Beside a laboratory robot, users want a fixing point for small fittings such as a test target or a clip, each under 100 g. This part provides it on top of a bought pedestal.

- Pedestal: its top is flat over a 26 mm diameter, with a central M6 stud 6 mm long. The post must stand wholly on this flat.
- Fittings have a flat back and one M4 screw. The screw's axis must be 18 mm above the pedestal, and usable from the front or the back.
- A fitting must have a flat face to lie against.
- Hands brush past it, so no sharp upright edges.
- Indoor use, 5 a year.

A fitting on one screw needs a flat face behind it, so the post is square: 18 x 18 mm and 30 mm high. Its upright edges are rounded to 2.5 mm. This spares the hands, and brings the square's corners within a 23.4 mm circle, inside the pedestal's 26 mm flat.

The M4 thread goes right through at 18 mm, so a screw can enter from either side. The underside is tapped M6, 8 mm deep for the 6 mm stud, so the post pulls down on its face before the stud reaches the end of the thread. About 5 mm of metal remains between the two holes.

With loads under 100 g, 6061 is ample. For five a year I mill it from a block, with no tooling.

CAD program (build123d, mm):

```python
"""Square post."""

from math import radians, tan
from build123d import *

UP = (0, 0, 1)
DOWN = (0, 0, -1)
FRONT = (0, -1, 0)
BACK = (0, 1, 0)
RIGHT = (1, 0, 0)
CUT = Mode.SUBTRACT
THREAD = {1.6: (0.35, 1.25, 1.8, 3.4, 3, 1.5), 2: (0.4, 1.6, 2.4, 4.3, 3.8, 1.5), 2.2: (0.8, 1.7, 2.6, 4.8, 4.2, 0), 2.5: (0.45, 2.05, 2.9, 5, 4.5, 2),
          3: (0.5, 2.5, 3.4, 6, 5.5, 2.5), 4: (0.7, 3.3, 4.5, 7.5, 7, 3), 5: (0.8, 4.2, 5.5, 9, 8.5, 4), 6: (1, 5, 6.6, 11, 10, 5), 8: (1.25, 6.8, 9, 15, 13, 6)}
DRILL_POINT = 140
SQUARE_POST_W = 18
SQUARE_POST_H = 30


def frame(origin, z=UP, x=None):
    """A place with its z axis along z, and its x axis as near to x as can be."""
    z = Vector(z).normalized()
    x = Vector(x or (RIGHT if abs(z.X) < 0.9 else BACK))
    return Plane(Vector(origin), x_dir=x - z * x.dot(z), z_dir=z).location


def way(at, v=UP):
    return tuple((at * Pos(*v)).position - at.position)


def mid(size, centre=0):
    return centre - size / 2, centre + size / 2


def sketch_plane(along, level):
    """Outlines are drawn in (x, y) along z, in (x, z) along y, and in (y, z) along x."""
    plane, axis = {"z": (Plane.XY, UP), "y": (Plane.XZ, BACK), "x": (Plane.YZ, RIGHT)}[along]
    return Plane(Vector(axis) * level, x_dir=plane.x_dir, z_dir=plane.z_dir), axis


def prism(outline, span, along="z", mode=Mode.ADD, at=Location()):
    """Extrudes an outline of corners (u, v) or (u, v, radius) over span."""
    plane, axis = sketch_plane(along, min(span))
    with BuildSketch(plane) as sketch:
        Polygon(*[c[:2] for c in outline], align=None)
        for u, v, r in (c for c in outline if len(c) > 2 and c[2]):
            fillet(sketch.vertices().sort_by_distance((u, v, 0))[0], r)
    extrude(sketch.sketch.moved(at), amount=abs(span[1] - span[0]), dir=Vector(way(at, axis)), mode=mode)


def block(x, y, z, r=0, along="z", mode=Mode.ADD, at=Location()):
    """A block between the given limits, with corners of radius r as seen along one axis."""
    u, v, span = {"z": (x, y, z), "y": (x, z, y), "x": (y, z, x)}[along]
    prism([(u[0], v[0], r), (u[1], v[0], r), (u[1], v[1], r), (u[0], v[1], r)], span, along, mode, at)


def half_section(outline):
    with BuildSketch(Plane.XZ) as sketch:
        Polygon(*[(d / 2, z) for d, z in outline], align=None)
    return sketch.sketch


def cut_holes(places, outline):
    """Cuts a revolved hole at each place; z runs out of the hole."""
    tool = Solid.revolve(half_section(outline).face(), 360, Axis.Z)
    add([tool.moved(p) for p in places], mode=CUT)


def drill_end(d, z):
    return [(d, z), (0, z - d / 2 / tan(radians(DRILL_POINT / 2)))]


def tapped_hole(d, top, depth, through=False):
    pitch, core = THREAD[d][:2]
    end = top - depth
    return [(0, top), (d, top), (d, end), *([(0, end)] if through else [(core, end), *drill_end(core, end - 2 * pitch)])]


with BuildPart() as part:
    block(mid(SQUARE_POST_W), mid(SQUARE_POST_W), (0, SQUARE_POST_H), 2.5)
    cut_holes([frame((0, 0, 0), DOWN)], tapped_hole(6, 0, 8))
    cut_holes([frame((0, -SQUARE_POST_W / 2, 18), FRONT)], tapped_hole(4, 0, SQUARE_POST_W, True))

result = part.part
```
